- Guides the rear end of a thin steel pipe that turns inside a robot's gearbox, and leads air hoses into it.
- Positions along the pipe's axis, x forward, from the elbow axis:
  - the pipe begins at x = 84; outside 51.6 mm, bore 49 mm
  - the gearbox has a recess of 76 mm diameter from x = 87 to 90
  - a 4 mm plate with a 62 mm hole covers that recess from x = 83 to 87
- The pipe weighs about 0.9 kg, is held at its far end, and turns up to 200° each way at one turn a second.
- While the adhesive at the far end sets, this part alone centres the pipe.
- Hoses slide and twist in the mouth. No lubrication.
- 2,000 a year.

Dry running at π × 51.6 mm × 1 turn/s = 0.16 m/s, with a load of a few newtons, suits acetal without grease. It is also kind to hoses. The bush is turned from tube, which needs no mould.

A 75.9 mm flange, 3 mm thick, fills the gearbox recess, and the cover plate traps it there. No screw or glue is needed. The 61.6 mm body passes through the plate's hole and stands 2 mm out behind it, so the hoses cannot reach the plate's edge.

The bore is 51.75 mm, 0.15 mm over the pipe: close enough to centre it while the adhesive sets, and free enough to turn afterwards.

At the rear a lip narrows the mouth to 48 mm, 1 mm less than the pipe's bore. It covers the pipe's steel edge, which would otherwise scrape the hoses as they twist. The pipe stops 1 mm short of the lip and never rubs on it. The lip's own rear edge is rounded to a radius of 1.5 mm, because the corners of a 0.5 mm chamfer would rub the hoses. Its front edge is rounded to 0.4 mm, so that no ridge is left on the crest. Together the two take 1.9 mm of the lip's 2 mm length.

CAD program (CadQuery, mm):

```python
"""Pipe bush, drawn along z: z here is the brief's x, counted from the elbow axis."""

import cadquery as cq

LEAD = 0.5  # lead-in chamfer
CASE_REAR = 87
PIPE_BORE, PIPE_END = 49, 51.6

start, end = 81, 90
body_r, flange_r = 61.6 / 2, 75.9 / 2
bore_r = (PIPE_END + 0.15) / 2
lip = (PIPE_BORE - 1) / 2  # radius of the mouth
lip_end = 83
mouth_r, inner_r = 1.5, 0.4  # the lip, rounded where the hoses slide and twist over it

result = (
    cq.Workplane("XZ")
    .moveTo(lip + mouth_r, start)
    .lineTo(body_r - LEAD, start)
    .lineTo(body_r, start + LEAD)
    .lineTo(body_r, CASE_REAR)
    .lineTo(flange_r - LEAD, CASE_REAR)
    .lineTo(flange_r, CASE_REAR + LEAD)
    .lineTo(flange_r, end - LEAD)
    .lineTo(flange_r - LEAD, end)
    .lineTo(bore_r + LEAD, end)
    .lineTo(bore_r, end - LEAD)
    .lineTo(bore_r, lip_end)
    .lineTo(lip + inner_r, lip_end)
    .tangentArcPoint((-inner_r, -inner_r))
    .lineTo(lip, start + mouth_r)
    .tangentArcPoint((mouth_r, -mouth_r))
    .close()
    .revolve(360, (0, 0), (0, 1))
)
```
